On a cutting table's torch carriage, a level 12 mm aluminium plate carries an upright 10 mm plate at its front edge, and the torch lifter hangs on that upright. The joint has a single row of screws and needs stiffening in the corner behind it. Taking that corner as zero, a motor drive occupies the level plate from 60 mm back, and other screw heads stand 20 mm to each side of the middle. M5 countersunk screws can come up through the level plate and back through the upright. Weight and a torch collision together nod the upright with about 20 N m. The two faces must end up square to each other. We need 100 a year.

One row of screws lets the upright hinge, so I put a triangular rib in the corner. It stands 80 mm up the upright and runs 56 mm back, which leaves 4 mm to the drive. At 12 mm thick it stays 14 mm clear of the screw heads on each side.

Two M5 threads enter its foot, 16 and 42 mm from the corner, and two enter its back at 35 and 65 mm. Even if the top screw took all of the 20 N m, it would be pulled with 20 / 0.065 = 308 N. The foot hands the same 20 N m on to the level plate over a shorter lever: its rear screw alone would be pulled with 20 / 0.042 = 476 N, still little for an M5 thread 15 mm deep.

The rib also sets the angle between the plates, so it is milled square from 6061 rather than left as cut. The sloping side leaves 22 mm lands at both tips, which give the outer screws metal to bite in.

The part in CadQuery (millimetres):

```python
"""Carriage rib, drawn lying on its side: the corner is at x = y = 0, x runs back along the level plate, y up the upright, and the rib's middle is at z = 6."""

import cadquery as cq

PITCH = {3: 0.5, 4: 0.7, 5: 0.8, 6: 1, 8: 1.25, 10: 1.5, 16: 2}
CARRIAGE_T = 12
RIB_L, RIB_H, RIB_LAND, RIB_FOOT_SCREWS, RIB_BACK_SCREWS = 56, 80, 22, (16, 42), (35, 65)


def turned(outline):
    """A solid of revolution about z from its (radius, z) corners."""
    return cq.Workplane("XZ").polyline(outline).close().revolve(360, (0, 0, 0), (0, 1, 0)).val()


def tapped(m, depth):
    pitch = PITCH[m]
    d = round(m - pitch + 0.01, 1)
    drilled = depth + 2 * pitch
    return turned([(0, 0), (m / 2, 0), (m / 2, depth), (d / 2, depth), (d / 2, drilled), (0, drilled + 0.3 * d)])


foot_bore = tapped(5, 15)
back_bore = tapped(5, 12)

foot_holes = (
    cq.Workplane("ZX")
    .pushPoints([(CARRIAGE_T / 2, x) for x in RIB_FOOT_SCREWS])
    .eachpoint(lambda loc: foot_bore.moved(loc), True)
)
back_holes = (
    cq.Workplane("YZ")
    .pushPoints([(y, CARRIAGE_T / 2) for y in RIB_BACK_SCREWS])
    .eachpoint(lambda loc: back_bore.moved(loc), True)
)

rib = (
    cq.Workplane("XY")
    .polyline([(0, 0), (RIB_L, 0), (RIB_L, RIB_LAND), (RIB_LAND, RIB_H), (0, RIB_H)])
    .close()
    .extrude(CARRIAGE_T)
    .cut(foot_holes)
    .cut(back_holes)
)

result = rib
```
